A field robot's 5.5 kg battery, 140 mm wide and 92 high with its long edges rounded to 4 mm, lies on a 3 mm foam pad, 290 x 130 mm, in a metal tray and has to be held down over rough ground. Two holders cross it, each over a pair of M5 studs that stand 10 mm out of the tray floor, 86 mm either side of the battery's centre line; the tray's walls begin to rise 98 mm from that line. Bumps of 3 g can lift the battery, so about 80 N per holder, and the foam should stay pressed by 1 mm; 200 holders a year.

A folded strip does this in one piece. It is 2 mm 5052, which bends without cracking and doesn't rust, cut 25 mm wide and given four square bends.

The inside height sets the grip: 92 + 3 - 1 = 94 mm, so tightening the nuts until the feet touch the tray presses the foam by exactly 1 mm, whoever does it. The inside width is 140.6, which leaves 0.3 each side.

The feet end 93 mm from the centre line, clear of the tray's walls, and have 5.5 mm holes for the studs. The nuts sit beyond the bends, on flat metal.

At 3 g each leg lifts with 40 N, 15 mm inside its stud. That bends the foot with 0.6 N m, or 36 MPa. The pressed foam pushes up too: at 10 kPa it adds 377 N, or 94 N per leg, and the foot comes to 2 N m and 121 MPa, against the 190 or so at which 5052-H32 yields. So the foam has to be a soft one, which takes no more than 10 kPa to be pressed from 3 mm to 2. The edges are tumbled, since hands reach in here.

CAD program (CadQuery, mm):

```python
"""Battery strap."""

import cadquery as cq

SHEET_T = 2
PACK_PLAY = 0.3
BATTERY = (300, 140, 92)
PAD_T = 3
PAD_SQUEEZE = 1
STRAP_W = 25
STRAP_FOOT = 22
STUD_Y = BATTERY[1] / 2 + 16
FREE = {2.5: 2.9, 3: 3.4, 4: 4.5, 5: 5.5, 6: 6.6, 8: 9, 10: 11, 14: 14.5}  # clearance holes


def hat(span, height, foot, width):
    """A strip bent over something; span and height are inside."""
    inside, outside = span / 2, span / 2 + SHEET_T
    end = (span + SHEET_T) / 2 + foot
    return (
        cq.Workplane("XZ")
        .polyline([
            (-end, 0),
            (-inside, 0),
            (-inside, height),
            (inside, height),
            (inside, 0),
            (end, 0),
            (end, SHEET_T),
            (outside, SHEET_T),
            (outside, height + SHEET_T),
            (-outside, height + SHEET_T),
            (-outside, SHEET_T),
            (-end, SHEET_T),
        ])
        .close()
        .extrude(width / 2, both=True)
        # insides of the bends, then their outsides
        .edges("|Y and (not (<X or >X or <Z or >Z))")
        .fillet(SHEET_T)
        .edges("|Y and (<Z or >Z) and (not (<X or >X))")
        .fillet(2 * SHEET_T)
    )


strap = hat(BATTERY[1] + 2 * PACK_PLAY, BATTERY[2] + PAD_T - PAD_SQUEEZE, STRAP_FOOT, STRAP_W)
holes = cq.Workplane("XY").rarray(2 * STUD_Y, 1, 2, 1).circle(FREE[5] / 2).extrude(SHEET_T)

result = strap.cut(holes)
```
